A drone arm made of two thin upright plates needs a flat tie under the inner half of its arched top, so that the plates stay parallel and the box doesn't skew. The plates are 1.5 mm thick and 35 mm apart. Measured from the tie's end nearest the hub, they have slots 5.2 mm long and 1.7 mm high centred at 5.5, 23.5, 46 and 71 mm, and a cross bar blocks the way at 80 mm. Nothing may pass the plates' outer faces, because the hub slides over them. The motor adds up to 0.3 N m of torque at the far end of the arm; the air is dry, and 1,800 ties are used a year.

Loads on this tie are small, so weight decides its form. I route a ladder from 1.5 mm phenolic laminate, 76.5 mm long and 35.1 mm wide. The extra 0.1 mm over the space between the plates lets the arm's screws pinch it.

A bar crosses at each pair of tabs, where the force enters; the two end bars are 8 mm wide and the others 5 mm. Rails and a middle spine are also 5 mm wide. An open ladder resists skewing only by bending its bars, so the last bay, toward the deepest part of the arm, has two diagonal braces 2.5 mm wide. They turn that bay into triangles.

The tabs are 5 mm long and reach out 1.3 mm, less than the plate's thickness, which keeps the arm's outer faces clear. Round notches beside each tab remove the cutter's inside radius, so the edges lie flat on the plates. Chamfers of 0.5 mm lead the tabs in.

CAD program (CadQuery, mm):

```python
"""Inner web."""

import math
import cadquery as cq

THIN = 1.5
WINDOW_R = 1.5
TAB = 5
PLAY = 0.2
PINCH = 0.1
THIN_REACH = THIN - PLAY  # tabs end short of the plates' outer faces, where the hub slides
TAB_R, LEAD_IN = 0.4, 0.5  # a tab's tip is rounded and chamfered to find the slot
RELIEF_R = 0.8  # notches beside a tab let flat bear on flat
CHANNEL = 35  # between the arm's two plates
WEB_WIDTH = CHANNEL + PINCH
BAR = 5
UPPER_RAIL, UPPER_SPINE, BRACE = 5, 5, 2.5
INNER_WEB_BARS = [5.5, 23.5, 46, 71]


def window(corners):
    """A window with round corners, as a solid to cut away."""
    return cq.Workplane("XY").polyline(corners).close().extrude(THIN).edges("|Z").fillet(WINDOW_R)


def ladder_window(start, end, rail, spine):
    """The corners of one opening between a web's spine and its rail."""
    inner, outer = spine / 2, WEB_WIDTH / 2 - rail
    return [(start, inner), (end, inner), (end, outer), (start, outer)]


def lead_in(length, tip, sheet):
    """The wedge that chamfers the top of the tabs' tips along the +y edge."""
    return (
        cq.Workplane("YZ")
        .polyline([(tip, sheet - LEAD_IN), (tip, sheet), (tip - LEAD_IN, sheet)])
        .close()
        .extrude(length)
    )


def half_outline(stations, length, width, reach):
    """The +y half of a strip along x, with tabs on its edge and reliefs beside them."""
    edge, tip = width / 2, width / 2 + reach
    outline = cq.Workplane("XY").lineTo(0, edge)
    for x in stations:
        left, right = x - TAB / 2, x + TAB / 2
        outline = (
            outline.lineTo(left - 2 * RELIEF_R, edge)
            .threePointArc((left - RELIEF_R, edge - RELIEF_R), (left, edge))
            .lineTo(left, tip - TAB_R)
            .tangentArcPoint((TAB_R, TAB_R))
            .lineTo(right - TAB_R, tip)
            .tangentArcPoint((TAB_R, -TAB_R))
            .lineTo(right, edge)
            .threePointArc((right + RELIEF_R, edge - RELIEF_R), (right + 2 * RELIEF_R, edge))
        )
    return outline.lineTo(length, edge).lineTo(length, 0).close()


bars = INNER_WEB_BARS
braced_at = -1
length = bars[0] + bars[-1]

bays = [ladder_window(a + BAR / 2, b - BAR / 2, UPPER_RAIL, UPPER_SPINE) for a, b in zip(bars, bars[1:])]
(start, inner), (end, _), (_, outer), _ = bays.pop(braced_at)
crown, far = (start, end) if braced_at == 0 else (end, start)
step = math.copysign(BRACE * math.hypot(end - start, outer - inner) / (outer - inner) / 2, far - crown)
rise = abs(step) * (outer - inner) / (end - start)
bays += [[(crown + step, inner), (far, inner), (far, outer - rise)], [(crown, inner + rise), (far - step, outer), (crown, outer)]]

web = half_outline(bars, length, WEB_WIDTH, THIN_REACH).extrude(THIN)
web = web.cut(lead_in(length, WEB_WIDTH / 2 + THIN_REACH, THIN))
for corners in bays:
    web = web.cut(window(corners))

result = web.mirror("XZ", union=True)
```
